The middle length of an underwater thruster's body holds the motor and joins the two ends. It is full of oil, 0.3 bar over the sea outside. Distances run from its tail end.

- Motor stator: 60 mm outside, core from 41 to 73, bonded in. Its windings, 56.4 mm across, stand out 6 mm at each end. Its heat goes to the sea. It runs on 300 V.
- Tail bulkhead: a 60 mm spigot with an O-ring at 29. Two M6 screws from a cradle below enter it at 7 and 20. It carries the thruster's earth stud, and its spigot is bare metal.
- Nose: a 60 mm spigot from the other end, at 134, with an O-ring at 119. Four M4 screws at 127, 45 degrees off upright, hold it together with an outer collar.
- Cradle and collar fit a 68 mm outside.
- The propeller pushes or pulls with 300 N.
- 80 a year.

Because the oil balances the sea, the wall carries almost no pressure. It is 4 mm of anodised 6061, between the 60 mm bore and the 68 mm outside, and leads the stator's heat straight into the water. It is turned and bored from tube in two chuckings.

Anodising insulates, and the tube must be earthed. So the first 24 mm of the bore at the tail end are masked and stay bare: there the M6 screws clamp the bulkhead's bare spigot against the tube. The joint is greased against the sea, and the path from tube to earth stud is measured before the thruster is filled.

A ridge with a 58 mm bore, from 35 to 41, stops the stator as it slides in from the nose end. It catches the core by 1 mm all round and clears the 56.4 mm windings.

O-rings would be cut if they were pushed, squeezed, past the screw holes. So each end is bored 1.2 mm wider as far as its screws reach. The ring passes the holes free, and a cone 2 mm long then squeezes it into the 60 mm bore.

The cross holes are plain, 6.6 and 4.5 mm. The threads lie in the thicker spigots, where they have more depth than the 3.4 mm of wall that is left at the holes. Both outer edges are broken by 0.5 mm.

The part in build123d (millimetres):

```python
"""Pod tube. z runs from the thruster's tail to its nose, and the tube's own tail end lies at z = 66; y is up."""

from math import cos, radians, sin
from build123d import *

POD_D, POD_BORE = 68, 60
POD_SEAM = (62, 66)
POD_TUBE_END = 200
POD_STACK = (107, 139)
POD_BOLTS = (73, 86)
COLLAR_SCREW_Z = 193
RELIEF, LEAD_IN = 1.2, 2  # a bore is so much wider over its screw holes; the O-ring passes them free and is squeezed by a cone so long
CLEAR = {2.5: 2.9, 3: 3.4, 4: 4.5, 5: 5.5, 6: 6.6, 8: 9, 12: 13.5, 16: 16.5}
Z = Vector(0, 0, 1)


def polar(r, angle, z=0):
    return Vector(r * cos(radians(angle)), r * sin(radians(angle)), z)


def around(count, first=0):
    return [first + 360 * k / count for k in range(count)]


def on(point, normal, x_dir=None):
    """A place on a face; its z points out of the face."""
    return Plane(origin=point, z_dir=normal, x_dir=x_dir).location


def radial(d, z, angles):
    return [on(polar(d / 2, a, z), polar(1, a), Z) for a in angles]


def outline(points, plane=Plane.XY):
    """A face through the corners (u, v) or (u, v, corner radius)."""
    with BuildSketch() as sketch:
        with BuildLine():
            Polyline(*[p[:2] for p in points], close=True)
        make_face()
        for u, v, r in (p for p in points if len(p) == 3):
            fillet(sketch.vertices().sort_by_distance((u, v, 0))[0], r)
    return plane * sketch.face()


def turned(points, mode=Mode.ADD):
    """Revolves the corners (diameter, z) or (diameter, z, corner radius) about z."""
    revolve(outline([(p[0] / 2, *p[1:]) for p in points], Plane.XZ), Axis.Z, mode=mode)


def relieved(bore, mouth, step):
    """Corners of a bore from its mouth, past its screw holes, to the diameter that seals."""
    way = 1 if step > mouth else -1
    return [(bore + RELIEF + 0.8, mouth), (bore + RELIEF, mouth + way), (bore + RELIEF, step), (bore, step + way * LEAD_IN)]


def cut_holes(places, profile):
    tool = Solid.revolve(outline([(d / 2, -z) for d, z in profile], Plane.XZ), 360, Axis.Z)
    add([place * tool for place in places], mode=Mode.SUBTRACT)


def drilled(places, d, depth, point=False):
    cut_holes(places, [(0, -1), (d, -1), (d, depth), (0, depth + 0.3 * d * point)])


TAIL_JOINT = (POD_BORE, POD_SEAM[1], POD_BOLTS[1] + 4)
NOSE_JOINT = (POD_BORE, POD_TUBE_END, COLLAR_SCREW_Z - 3)
POD_TUBE = [(POD_D - 1, POD_SEAM[1]), (POD_D, POD_SEAM[1] + 0.5), (POD_D, POD_TUBE_END - 0.5), (POD_D - 1, POD_TUBE_END), *relieved(*NOSE_JOINT),
            (POD_BORE, POD_STACK[0]), (POD_BORE - 2, POD_STACK[0]), (POD_BORE - 2, POD_STACK[0] - 6), (POD_BORE, POD_STACK[0] - 6), *relieved(*TAIL_JOINT)[::-1]]
COLLAR_SCREWS = around(4, 45)

with BuildPart() as tube:
    turned(POD_TUBE)
    drilled([spot for z in POD_BOLTS for spot in radial(POD_D, z, [270])], CLEAR[6], 6)
    drilled(radial(POD_D, COLLAR_SCREW_Z, COLLAR_SCREWS), CLEAR[4], 6)

result = tube.part
```
